Each of a robot vacuum's two driven wheels needs a tread that grips hard, dusty indoor floors, which makes 400,000 a year. The polypropylene hub has a rim 15 mm in diameter and 4.6 wide, with a rib in the middle 0.8 high and 1.2 wide, and its axle runs 10 mm above the floor. Each wheel carries 1.5 N and must push with at least 0.5 N before it slips, while the wheel pair is also twisted on the spot whenever the robot changes heading.

Pushing 0.5 N under a load of 1.5 N needs a friction of 0.33, which a soft thermoplastic elastomer should give on a hard floor. Dust is the doubtful case and needs a test.

I mould it straight over the hub. The material closes round the hub's rib, which keeps the tyre from creeping sideways when the wheels twist on the spot, and nobody has to stretch it on.

The axle height fixes the outside at 20 mm. That leaves 2.5 mm of rubber over the rim and 1.7 over the rib. Twenty-four cross grooves, 0.8 wide and 0.5 deep, give dust somewhere to go. The shoulders are rounded to 0.9, so that they don't catch as the wheel scrubs round.

The part in build123d (millimetres):

```python
"""Tyre."""

from functools import cache
from build123d import *

ADD, CUT = Mode.ADD, Mode.SUBTRACT
ORIGIN = [(0, 0)]
WHEEL_D = 20
WHEEL_W = 4.6
RIM_D = 15
TREADS = 24


def outline(corners, plane=Plane.XY):
    """A polygon; a corner with a third number is rounded to that radius."""
    with BuildSketch() as sk:
        points = [c[:2] for c in corners]
        anticlockwise = sum(a[0] * b[1] - a[1] * b[0] for a, b in zip(points, points[1:] + points[:1])) > 0
        Polygon(*(points if anticlockwise else points[::-1]), align=None)
        for x, y, r in (c for c in corners if len(c) > 2):
            fillet(sk.vertices().sort_by_distance((x, y, 0))[0], r)
    return plane * sk.sketch


def turned(section, places=ORIGIN, mode=ADD):
    """A half section (r, z) revolved about an upright axis at each place."""
    with BuildPart() as solid:
        revolve(outline(section, Plane.XZ), Axis.Z)
    with Locations(*places):
        add(solid.part, mode=mode)


RIM_SECTION = [(RIM_D / 2 - 0.05, 0), (RIM_D / 2, WHEEL_W / 2 - 0.6), (RIM_D / 2 + 0.8, WHEEL_W / 2 - 0.6),
               (RIM_D / 2 + 0.8, WHEEL_W / 2 + 0.6), (RIM_D / 2, WHEEL_W / 2 + 0.6), (RIM_D / 2 - 0.05, WHEEL_W)]    # its rib keys the tyre


@cache
def make_tyre():
    r = WHEEL_D / 2
    with BuildPart() as tyre:
        turned([*RIM_SECTION, (r, WHEEL_W, 0.9), (r, 0, 0.9)])
        with PolarLocations(r, TREADS, start_angle=180 / TREADS):
            Box(1, 0.8, 3 * WHEEL_W, mode=CUT)
    return tyre.part


result = make_tyre()
```
